This part anchors one end of a 32 mm AT10 belt, pulling up to 5,070 N, between a runner block and the carriage above; 400 a year. Lengths are from the carriage's middle, heights from the block's top: the block, 51 mm long and 63 wide, is centred at 99 mm, with 42 mm wide end caps 12 mm long and M6 threads on 40 x 53 mm for the carriage's screws; the belt ends at 14 mm, its tooth roots at 6.25 mm height, and the carriage's bearing face, the roof of its pocket, is at 11.5 mm. A cover over the belt uses M4 screws at 54, 64, 94 and 104 mm, 21.5 off centre, and two M6 screws push the outer end inward at 7 mm height, 24 off centre. Clamp and block slide 14 mm inward in a 63 mm wide pocket from 30.5 to 129 mm, continued inward by a 34 mm channel, beside which the carriage's underside is at 0.5 mm; the rail, 20 mm wide, tops out at −9.5 mm.

Payload and belt pull meet here and are kept apart. Four solid pads, each round a carriage screw, rise to 11.5 mm and carry the carriage metal to metal, while the belt lies in a bed 6.25 mm high between them.

Eleven of the twelve AT10 grooves hold the belt, at 5,070 / 11 = 461 N a tooth; the outermost only clears the next tooth. They are 2.6 mm deep for 2.5 mm teeth, so the cover can squeeze the belt slightly. The push screws bear on the ends of the outer pads, close to the cords' height, so they hardly tip the clamp.

Four lugs, 3.5 mm deep, fit round the block's flange with 0.1 mm of play and take the block along. Above the block's top, the inner end narrows to a 33.4 mm tongue that can enter the channel. Behind the block the body hangs 12.5 mm down, with a 24 mm arch over the rail.

It is 7075-T6, milled from flat bar, pads and teeth in one set-up.

CAD program (CadQuery, mm):

```python
"""Toothed clamp. It lies on the runner block at z = 0, and the carriage on its four pads; the tension screws bear on its outer end."""

import math
import cadquery as cq

STROKE = 600
HEIGHT = 251
CARRIAGE_L = 300
BUMPER_L = 15
BEAM_L = STROKE + CARRIAGE_L + 2 * BUMPER_L
LEAD = 0.5  # lead-in chamfer of the lugs
EDGE = 0.3
TAP_DRILL = {4: 3.3, 5: 4.2, 6: 5, 8: 6.8, 10: 8.5}
DRILL_ANGLE = 140
BEAM_H = 200
SEAT_DEEP = 0.5
PLATE_T = 15
HEAD = 99
AXIS_Z = HEIGHT - HEAD / 2
AXIS_X = BEAM_L / 2 + PLATE_T + HEAD / 2
BELT_PITCH = 10
TOOTH_H = 2.5
TOOTH_ANGLE = 25
BELT_TEETH = 231
TEETH = 22
PULLEY_D = 68.2
PULLEY_GAP_DEEP = 2.35
PULLEY_FLOOR = PULLEY_D / 2 - PULLEY_GAP_DEEP  # the belt's teeth bear here, and its lands stay clear of the pulley's tips
BELT_GAP = 4 * AXIS_X + (TEETH - BELT_TEETH) * BELT_PITCH  # 28 between the ends of the unstretched belt; 2600 N of pretension take 4 of it
BELT_LAND_R = PULLEY_FLOOR + TOOTH_H
BELT_LAND_Z = AXIS_Z + BELT_LAND_R
RAIL_Z = BEAM_H - SEAT_DEEP
BLOCK_H = 30
BLOCK_L = 51
BLOCK_HOLES_X = 40
BLOCK_HOLES_Y = 53
CAP_W = 42
BLOCK_X = 99  # from the carriage's middle
BLOCK_TOP = RAIL_Z + BLOCK_H
LOCK_X = [BLOCK_X - BLOCK_HOLES_X / 2, BLOCK_X + BLOCK_HOLES_X / 2]
LOCK_HOLE = 6.4
POCKET_DOWN = 10  # to the roof of the two pockets, which bears on the clamps' pads
CLAMP_TEETH, CLAMP_W, CLAMP_R = 11, 62.4, 3.5
CLAMP_L = CLAMP_TEETH * BELT_PITCH
CLAMP_X = BELT_GAP / 2  # the belt ends flush with the clamp
CLAMP_T = BELT_LAND_Z - BLOCK_TOP
CLAMP_GROOVE_W, CLAMP_GROOVE_L, CLAMP_GROOVE_DEEP = 5.1, 37, 2.6  # at the floor, for AT10 teeth
CLAMP_GROOVES = [CLAMP_X + BELT_PITCH * (k + 0.5) for k in range(CLAMP_TEETH + 1)]  # the last is open to the clamp's end, and clears the next tooth
LUG_L, LUG_H, LUG_PLAY = 2.9, 3.5, 0.1  # four lugs locate it on the runner block, before and behind the flange and beside the caps
SEAT_X = [BLOCK_X - BLOCK_L / 2 - LUG_PLAY, BLOCK_X + BLOCK_L / 2 + LUG_PLAY]
CLAMP_END = SEAT_X[1] + LUG_L
PAD_L, PAD_Y = 17, 20.5  # a solid pad round each carriage screw carries the load past belt and clamp plate
PAD_H = HEIGHT - POCKET_DOWN - BLOCK_TOP
TONGUE_W, TONGUE_END = 33.4, CLAMP_GROOVES[3]  # the inner teeth slide between the carriage's middle threads
YOKE_END, YOKE_H = 60.5, 12.5  # it hangs below the runner block's top
ARCH_W, ARCH_H = 24, 5  # over the rail
EAR_X = [BLOCK_X - BLOCK_HOLES_X, BLOCK_X]
COVER_SCREW_X = [x + side * BELT_PITCH / 2 for x in EAR_X for side in (-1, 1)]  # between two grooves each
COVER_SCREW_Y = 21.5
COVER_THREAD = 8.5
COVER_DRILL = 10
SIDES = (-1, 1)


def drilled(d, depth, thread=0, thread_depth=0, mouth=0):
    """What a drill takes out of a blind hole, point included, with the thread at its major diameter or a chamfered mouth."""
    point = d / 2 / math.tan(math.radians(DRILL_ANGLE / 2))
    top = [(thread / 2, 0), (thread / 2, -thread_depth), (d / 2, -thread_depth)] if thread else [(d / 2 + mouth, 0), (d / 2, -mouth)] if mouth else [(d / 2, 0)]
    return (
        cq.Workplane("XZ")
        .polyline([(0, 0), *top, (d / 2, -depth), (0, -depth - point)])
        .close()
        .revolve(360, (0, 0), (0, 1))
    )


thread_hole = drilled(TAP_DRILL[4], COVER_DRILL, 4, COVER_THREAD)
near, far = SEAT_X
clamp = (
    cq.Workplane("XY", origin=((CLAMP_X + CLAMP_END) / 2, 0, -YOKE_H))
    .rect(CLAMP_END - CLAMP_X, CLAMP_W)
    .extrude(YOKE_H + PAD_H)
    .edges("|Z")
    .fillet(CLAMP_R)
)

# down to the belt's bed, round the pads
pads = (
    cq.Workplane("XY", origin=(0, 0, CLAMP_T))
    .pushPoints([(x, side * (PAD_Y + CLAMP_W / 2)) for x in LOCK_X for side in SIDES])
    .rect(PAD_L, CLAMP_W)
    .extrude(PAD_H)
)
bed = (
    cq.Workplane("XY", origin=(CLAMP_X, 0, CLAMP_T))
    .box(CLAMP_END - CLAMP_X, CLAMP_W, PAD_H, centered=(False, True, False))
    .cut(pads)
)
clamp = clamp.cut(bed)

# beside the tongue
beside = (
    cq.Workplane("XY")
    .pushPoints([(TONGUE_END / 2, side * (TONGUE_W + CLAMP_W) / 2) for side in SIDES])
    .rect(TONGUE_END, CLAMP_W)
    .extrude(CLAMP_T)
    .edges("|Z")
    .fillet(CLAMP_R)
)
clamp = clamp.cut(beside)

# the seat for the runner block, between the lugs
seat = (
    cq.Workplane("XZ")
    .polyline([
        (YOKE_END, -YOKE_H), (CLAMP_END, -YOKE_H), (CLAMP_END, -LUG_H), (far + LEAD, -LUG_H), (far, LEAD - LUG_H), (far, 0),
        (near, 0), (near, LEAD - LUG_H), (near - LEAD, -LUG_H), (near - LUG_L, -LUG_H), (near - LUG_L, 0), (YOKE_END, 0),
    ])
    .close()
    .extrude(CLAMP_W, both=True)
)
caps = cq.Workplane("XY", origin=(YOKE_END, 0, -LUG_H)).box(
    CLAMP_L, CAP_W + 2 * LUG_PLAY, LUG_H, centered=(False, True, False)
)
arch = cq.Workplane("XY", origin=(CLAMP_X, 0, -YOKE_H)).box(
    YOKE_END - CLAMP_X, ARCH_W, ARCH_H, centered=(False, True, False)
)
clamp = clamp.cut(seat).cut(caps).cut(arch)

grooves = (
    cq.Workplane("XY", origin=(0, 0, CLAMP_T - CLAMP_GROOVE_DEEP))
    .pushPoints([(x, 0) for x in CLAMP_GROOVES])
    .slot2D(CLAMP_GROOVE_L, CLAMP_GROOVE_W, 90)
    .extrude(CLAMP_GROOVE_DEEP, taper=-TOOTH_ANGLE)
)
clamp = clamp.cut(grooves)

for x in COVER_SCREW_X:
    for side in SIDES:
        clamp = clamp.cut(thread_hole.translate((x, side * COVER_SCREW_Y, CLAMP_T)))

clamp = (
    clamp.faces(">Z")
    .workplane(origin=(0, 0, PAD_H))
    .pushPoints([(x, side * BLOCK_HOLES_Y / 2) for x in LOCK_X for side in SIDES])
    .cskHole(LOCK_HOLE, LOCK_HOLE + 2 * EDGE, 90)
)

result = clamp
```
